Design the piston of a shock absorber, which runs in a 44 mm bore on a 12 mm stud. Thin steel discs lie on both faces as one-way valves and are clamped round the stud with about 10 kN. Their holes are 12.2 mm.

Datum is the face on the rod's side. The discs there are 38 mm across and must open only in compression; those on the other face are 34 mm and open only in rebound. Each set must leave the other's ports free. Length over the two faces: 18 mm at most.

A split PTFE band seals and guides in the bore. It is 9 mm wide, 1.2 thick and 41.55 mm inside, with an O-ring of 2 mm cord pressing it outward from beneath.

At 1 m/s, 1.3 litres of oil a second pass through. The discs should set the resistance, and not your ports. Rebound makes 5 MPa. We need 20,000 yearly.

Two sets of ports, each shut on one face and open on the other, mean raised lands on both faces. Pressed and sintered steel gives these without machining, because ports and lands all lie along the pressing direction. The lands are 1.5 mm high with 10 degrees of draft. Only their tops are ground, and the grooves are turned afterwards.

Four 7.5 mm ports serve compression and four 5.5 mm ports rebound, 45 degrees apart. The tighter set has 95 mm², so the oil runs at 14 m/s and, with a flow coefficient of 0.7, loses about 0.17 MPa. To reach these ports it first passes under the 38 mm discs, through four gaps 1.5 mm high and about 12.7 mm wide from land to land: 76 mm², 17 m/s and another 0.26 MPa. Together that is 0.43 MPa, under a tenth of the 5 MPa, so the discs still set the resistance. The lands leave a 1.25 mm rim round each port and end at the discs' edges or just inside them.

An 18 mm hub takes the clamping: 10,000 / 138 mm² = 73 MPa. The body is 16 mm long and 43.5 mm across, so the band and not the steel touches the bore. Its groove is 9.2 mm wide, with a deeper one in the middle for the O-ring.

The model, in FreeCAD:

```python
"""Piston."""

import math
import FreeCAD as App
import Part
from FreeCAD import Vector

BORE = 44
RUN = 0.05
SLIP = 0.1
SQUEEZE, GLAND = 0.2, 1.35  # O-ring grooves: the share of the cord that is squeezed, and their width in cords
STACK_HOLE = 12.2
PISTON_D, PISTON_L, PISTON_LAND, PISTON_HUB, PORTS, LAND_DRAFT = 43.5, 16, 1.5, 18, 4, 10
COMPRESSION_PORT, REBOUND_PORT = (7.5, 13.5, 10), (5.5, 13, 8)  # diameter, pitch radius, width of its land
BAND_T = 1.2
BAND_W = 9
BAND_CORD = 2
BAND_BORE = BORE - RUN - 2 * BAND_T

Z = Vector(0, 0, 1)


def gland(bore, cord, z, squeeze=SQUEEZE):
    """The groove, centred on z, for an O-ring that seals in this bore."""
    return bore, bore - 2 * (1 - squeeze) * cord, z - GLAND * cord / 2, z + GLAND * cord / 2


def flat_ring(d, hole, thickness):
    return Part.makeCylinder(d / 2, thickness).cut(Part.makeCylinder(hole / 2, thickness))


def raised_land(hub, radius, width, height, z, low, high):
    """A hub with an arm out to each port. Its outline is grown by low at the bottom and by high at the top."""
    bottom, top = width / 2 + low, width / 2 + high
    profile = Part.makePolygon([
        Vector(-bottom, 0, z),
        Vector(bottom, 0, z),
        Vector(top, 0, z + height),
        Vector(-top, 0, z + height),
        Vector(-bottom, 0, z),
    ])
    bar = Part.Face(profile).extrude(Vector(0, radius, 0))
    end = Part.makeCone(bottom, top, height, Vector(0, radius, z), Z, 180)
    arms = []
    for k in range(PORTS):
        for part in (bar, end):
            arm = part.copy()
            arm.rotate(Vector(0, 0, 0), Z, k * 360 / PORTS - 90)
            arms.append(arm)
    return Part.makeCone(hub / 2 + low, hub / 2 + high, height, Vector(0, 0, z), Z).multiFuse(arms)


def ported(d, length, land, hub, hole, lower, upper):
    """A disc with two sets of ports. Each set has raised lands on one face, where shims shut it, and lies open on the other."""
    disc = Part.makeCylinder(d / 2, length - 2 * land, Vector(0, 0, land))
    grow = land * math.tan(math.radians(LAND_DRAFT))
    holes = [Part.makeCylinder(hole / 2, length)]
    for (port, radius, width), z, low, high, start in (
        (lower, 0, 0, grow, 0),
        (upper, length - land, grow, 0, 180 / PORTS),
    ):
        raised = raised_land(hub, radius, width, land, z, low, high)
        raised.rotate(Vector(0, 0, 0), Z, start)
        disc = disc.fuse(raised)
        for k in range(PORTS):
            angle = math.radians(start + k * 360 / PORTS)
            centre = Vector(radius * math.cos(angle), radius * math.sin(angle), 0)
            holes.append(Part.makeCylinder(port / 2, length, centre))
    disc = disc.removeSplitter()
    for tool in holes:
        disc = disc.cut(tool)
    return disc


PISTON = (PISTON_D, PISTON_L, PISTON_LAND, PISTON_HUB, STACK_HOLE, COMPRESSION_PORT, REBOUND_PORT)
PISTON_GROOVES = [(PISTON_D, BAND_BORE - SLIP, (PISTON_L - BAND_W) / 2 - SLIP, (PISTON_L + BAND_W) / 2 + SLIP), gland(BAND_BORE, BAND_CORD, PISTON_L / 2)]

piece = ported(*PISTON)
for mouth, root, z0, z1 in PISTON_GROOVES:
    piece = piece.cut(flat_ring(mouth + 1, root, z1 - z0).translated(Vector(0, 0, z0)))

result = piece.removeSplitter()
Part.show(result)
```
